A charged closing spring waits behind a 5 mm thick prop, and this small shaft must hold the prop's tail until a button turns it by 24°. It runs in 10 mm holes in two 4 mm plates, whose inner faces lie 25 mm to either side of the middle; a release lever with two flats 8 mm apart sits from 24.8 to 18.8 mm left of the middle, and the tail bears from 32.5 to 37.5 mm right of it. The tail comes from its pivot, 49.5 mm to the rear and 8° above level, passes under the shaft, pushes up with about 360 N and ends 0.6 mm short of the axis. It has to survive 10,000 releases without adjustment, at 3,000 shafts a year.

Half of the shaft is cut away where the tail bears. At rest the round half holds the tail; turned by 24°, the cut faces the tail squarely, and its end swings up past the cut. The end's corner lies 48.9 mm along and 5 mm across from the pivot, so it swings at 49.15 mm and clears the cut by 0.35 mm. The tail presses on a round surface, so its push runs through the axis and doesn't turn the shaft. Friction of 0.1 at 5 mm radius takes 0.18 Nm there, and slightly more in the plates' holes.

The notch is 6 mm long for the 5 mm prop, so the prop stays clear of the 0.5 mm corner radii. Flats 8.03 mm apart take the lever with a press fit. They run out to the left end, because the lever is pushed on from there.

The shaft is 9.94 mm thick and 70.5 mm long. Clips in two 8 mm grooves hold it to the right plate. The grooves are the weakest sections: 360 N at 8 mm from the plate's middle gives 57 MPa at most. Strength is thus no concern, but the notch's edge must stay sharp. The shaft is therefore turned from 16MnCr5 and case hardened.

The part in OpenSCAD (millimetres):

```openscad
// Close shaft.

$fn = 96;
eps = 0.01;

PRESS = 0.03;  // the flats are so much wider apart than the lever's, for the press fit
PLATE_IN = 25;
PLATE_OUT = 29;
ROD_D = 10;
RUN = 0.06;  // a running fit's play, off the shaft
LATCH_SHAFT = [36, 228];
CLOSE_SHAFT = [-13, 221];
PROP_X = [32.5, 37.5];
RELEASE_SWING = 24;
RELEASE_T = 6;
RELEASE_FLATS = 8;
RELEASE_X = -24.8;
NOTCH_R = 0.5;
CLOSE_NOTCH = [PROP_X[0] - NOTCH_R, PROP_X[1] + NOTCH_R];
CLOSE_FACING = heading(CLOSE_SHAFT, LATCH_SHAFT) + RELEASE_SWING;
HALF_SHAFT_CLIPS = [PLATE_IN - 1.15, PLATE_OUT + 0.1];

CLIP_GROOVE = 8;  // DIN 6799
CLIP_T = 1;
EDGE = 0.4;  // chamfer at both ends

START = -PLATE_OUT - 1;
END = max(CLOSE_NOTCH[1] + 2.5, 33);

function heading(start, end) = atan2(end[1] - start[1], end[0] - start[0]);

// A turned body along x, chamfered at both ends.
module spindle(diameter, start, end, edge = EDGE) {
    r = diameter / 2;
    rotate([90, 0, 90])
        rotate_extrude()
            polygon([
                [0, start], [r - edge, start], [r, start + edge],
                [r, end - edge], [r - edge, end], [0, end]
            ]);
}

// A clip's groove, from x = at.
module groove(at) {
    translate([at, 0, 0])
        rotate([90, 0, 90])
            linear_extrude(CLIP_T + 0.05)
                difference() {
                    circle(d = ROD_D + 2);
                    circle(d = CLIP_GROOVE);
                }
}

// Two flats across z, from the shaft's start to x = end.
module flats(across, end) {
    for (side = [0, 1])
        mirror([0, 0, side])
            translate([START - eps, -7, across / 2])
                cube([end - START + eps, 14, 7]);
}

// Takes half of the shaft away, with rounded inner corners.
module notch(span, angle) {
    rotate([angle, 0, 0])
        translate([0, 0, -8])
            linear_extrude(16)
                offset(r = NOTCH_R)
                    translate([span[0] + NOTCH_R, NOTCH_R])
                        square([span[1] - span[0] - 2 * NOTCH_R, 8 - 2 * NOTCH_R]);
}

module close_shaft() {
    difference() {
        spindle(ROD_D - RUN, START, END);
        for (at = HALF_SHAFT_CLIPS)
            groove(at);
        flats(RELEASE_FLATS + PRESS, RELEASE_X + RELEASE_T);
        notch(CLOSE_NOTCH, CLOSE_FACING);
    }
}

close_shaft();
```
